A small radio-controlled forklift has a grey shell. This panel marks its front left corner, so that people see at a glance which way it faces.

Datum: floor centre; x left, −y front, z up; mm.

- It is glued into a bed 1.8 deep in the shell. The shell's plan there is 82 × 120, with 16 mm corner chamfers rounded at 7.
- The bed runs from x 9.5 on the front, round the corner, to y −14.4 on the side.
- It reaches from z 70.3 to 97.5. Its lower rear corner is cut off from (y −30.5, z 70.3) to (y −14.4, z 79.8).
- The panel must contrast with the shell and not stand out of it.
- No load beyond handling; indoors.
- 50 a year.

The panel only has to show and stay put, so it is a thin skin of black PLA that follows the shell's plan round the corner. At 1.2 mm thick in a 1.8 mm bed, it lies 0.6 mm below the surface, where passing objects don't catch its edge.

It is 27.0 mm high, which leaves 0.1 mm above and below. The ends have 0.25 mm, because errors along the bent length add up there. The sloping lower corner runs parallel to the bed's.

It is filament printed standing on its straight upper edge. Its broad faces are then upright, and the cut corner narrows the part toward the top, so it needs no support. The edge on the bed is only 1.2 mm wide, so a brim holds it during the print.

The part in OpenSCAD (millimetres):

```openscad
// Left panel.

$fn = 96;

PLAY = 0.25;  // gap at each end; with FIT it leaves 0.21 at the cut corner, square to the edge
FIT = 0.1;  // seats, a side
LENGTH = 120;
WIDTH = 82;
HEIGHT = 113;
CORNER = 16;
CORNER_R = 7;
PANEL_Z0 = 68.5;
PANEL_Z1 = 97.5;
PANEL_KNEE = 78.5;
PANEL_Y = -13.5;
PANEL_FOOT_Y = -30.5;
PANEL_X = 9.5;  // its inner end is behind the fork
PANEL_T = 1.2;
RECESS = 1.8;
eps = 0.01;

slope = (PANEL_KNEE - PANEL_Z0) / (PANEL_Y - PANEL_FOOT_Y);
foot = PANEL_Z0 + RECESS + FIT;
rear = PANEL_Y - RECESS / 2 - PLAY;

// The body's eight-sided plan.
module plan(inset = 0) {
    x = WIDTH / 2 - inset;
    y = LENGTH / 2 - inset;
    c = CORNER - inset * (2 - sqrt(2));
    r = max(CORNER_R - inset, 1);
    offset(r = r) offset(delta = -r)
        polygon([
            [x, y - c], [x - c, y], [c - x, y], [-x, y - c],
            [-x, c - y], [c - x, -y], [x - c, -y], [x, c - y]
        ]);
}

// Extrudes a y-z profile toward +x, from the plane at x.
module across(x, length) {
    translate([x, 0, 0]) rotate([90, 0, 90])
        linear_extrude(length) children();
}

intersection() {
    translate([0, 0, foot])
        linear_extrude(PANEL_Z1 - FIT - foot)
            difference() {
                plan(RECESS - PANEL_T);
                plan(RECESS);
            }
    // the sloping edge runs on just below the foot
    across(PANEL_X + PLAY, WIDTH)
        polygon([
            [-LENGTH, foot - eps],
            [PANEL_FOOT_Y - PLAY - eps / slope, foot - eps],
            [rear, foot + slope * (rear - PANEL_FOOT_Y + PLAY)],
            [rear, HEIGHT],
            [-LENGTH, HEIGHT]
        ]);
}
```
